- Holds a sensing magnet behind the piston of a 32 mm air cylinder and passes the piston screw's clamp force. Datum: the piston's rear face, distances to the rear.
- Piston hole 8 mm, 0.5 mm chamfer at its mouth. The rod's end lies in it, 2 mm in front of the datum, and must not be touched.
- Ring magnet 30 × 22 × 3 mm, all edges chamfered 0.3 mm, brittle: it must not carry the clamp force.
- Screw M5 × 12, button head 9.5 × 2.75 mm, needing 7.5 mm of thread in the rod.
- With the rod in, a rubber stop ring (18 to 26 mm across) meets the holder at 4.4 mm. Inside the ring the end plate lies at 6.4 mm.
- Air from a hole in the bore wall must flow past.
- 4 kN clamp; 1.04 kN pull at proof pressure.
- 12,000 a year.

The screw sets the middle. With 7.5 mm of its 12 mm in the rod, and the rod's end 2 mm in front of the datum, the head must bear at 2.5 mm. An 11 mm counterbore leaves a web of that thickness, and the head then clears the end plate by 1.15 mm.

A 7.96 mm pilot, 1.5 mm long, centres the holder and stays 0.5 mm off the rod.

The magnet sits on a 21.7 mm hub, 3.2 mm long. It keeps 0.2 mm of end play, so the hub carries the clamp force. A 30 mm flange, 1.2 mm thick, traps it and meets the rubber stop. Around the flange a 1 mm gap to the bore lets the air past.

Under the screw's head 42 mm² of metal takes at most (4000 + 1040)/42 = 120 MPa. 6061-T6 yields at 276 MPa and is not magnetic, so it leaves the magnet's field alone. The part is turned from bar.

The model, in FreeCAD:

```python
"""Magnet holder. Flanged hub that carries the magnet and takes the screw's head; z = 0 lies on the piston."""

import math
import FreeCAD as App
import Part
from FreeCAD import Vector

STROKE = 10
EDGE_BREAK = 0.3
CORNER_RADIUS = 0.4  # at the foot of turned shoulders
BODY_LENGTH = 34.5 + STROKE
CIRCLIP_GROOVE_WIDTH = 1.3
CIRCLIP_EDGE = 2.6  # of body before the groove
FLANGE_THICKNESS = 3.7
FLANGE_DEPTH = CIRCLIP_EDGE + CIRCLIP_GROOVE_WIDTH
FLANGE_END = FLANGE_DEPTH + FLANGE_THICKNESS
PLATE_DEPTH = BODY_LENGTH - FLANGE_END  # the rear plate is a bare flange
BUMPER_THICKNESS = 2
BUMPER_SEAT = 1
BUMPER_PROUD = BUMPER_THICKNESS - BUMPER_SEAT
SCREW_CLEARANCE = 5.5
SPIGOT = 8
SPIGOT_PLAY = 0.04
NOSE_DEPTH = 11
PISTON_DEPTH = NOSE_DEPTH + BUMPER_PROUD + STROKE
PISTON_LENGTH = 9.5
MAGNET_OUTSIDE = 30
MAGNET_INSIDE = 22
MAGNET_THICKNESS = 3
MAGNET_PLAY = 0.3
MAGNET_END_PLAY = 0.2  # the screw does not load the magnet
HOLDER_DEPTH = PISTON_DEPTH + PISTON_LENGTH
HOLDER_LENGTH = PLATE_DEPTH - BUMPER_PROUD - HOLDER_DEPTH
HOLDER_HUB = MAGNET_INSIDE - MAGNET_PLAY
HOLDER_HUB_LENGTH = MAGNET_THICKNESS + MAGNET_END_PLAY
HOLDER_PILOT_LENGTH = 1.5  # in the piston's hole, 0.5 short of the spigot
HOLDER_WEB = 2.5
HOLDER_COUNTERBORE = 11


def rims(part, diameter, *heights):
    """The circular edges of one diameter at the given heights along z."""
    return [edge for edge in part.Edges if isinstance(edge.Curve, Part.Circle)
            and math.isclose(2 * edge.Curve.Radius, diameter, abs_tol=1e-3)
            and any(math.isclose(edge.Curve.Center.z, z, abs_tol=1e-3) for z in heights)]


pilot = SPIGOT - SPIGOT_PLAY
steps = [Part.makeCylinder(diameter / 2, end - start, Vector(0, 0, start))
         for diameter, start, end in ((pilot, -HOLDER_PILOT_LENGTH, 0), (HOLDER_HUB, 0, HOLDER_HUB_LENGTH), (MAGNET_OUTSIDE, HOLDER_HUB_LENGTH, HOLDER_LENGTH))]
holder = steps[0].multiFuse(steps[1:]).removeSplitter()
holder = holder.cut(Part.makeCylinder(SCREW_CLEARANCE / 2, HOLDER_PILOT_LENGTH + HOLDER_LENGTH + 2, Vector(0, 0, -HOLDER_PILOT_LENGTH - 1)))
holder = holder.cut(Part.makeCylinder(HOLDER_COUNTERBORE / 2, HOLDER_LENGTH - HOLDER_WEB + 1, Vector(0, 0, HOLDER_WEB)))
holder = holder.makeChamfer(EDGE_BREAK, rims(holder, pilot, -HOLDER_PILOT_LENGTH) + rims(holder, HOLDER_HUB, 0) + rims(holder, SCREW_CLEARANCE, HOLDER_WEB)
                            + rims(holder, MAGNET_OUTSIDE, HOLDER_LENGTH) + rims(holder, HOLDER_COUNTERBORE, HOLDER_LENGTH))
holder = holder.makeFillet(CORNER_RADIUS, rims(holder, pilot, 0) + rims(holder, HOLDER_HUB, HOLDER_HUB_LENGTH))

result = holder
Part.show(result)
```
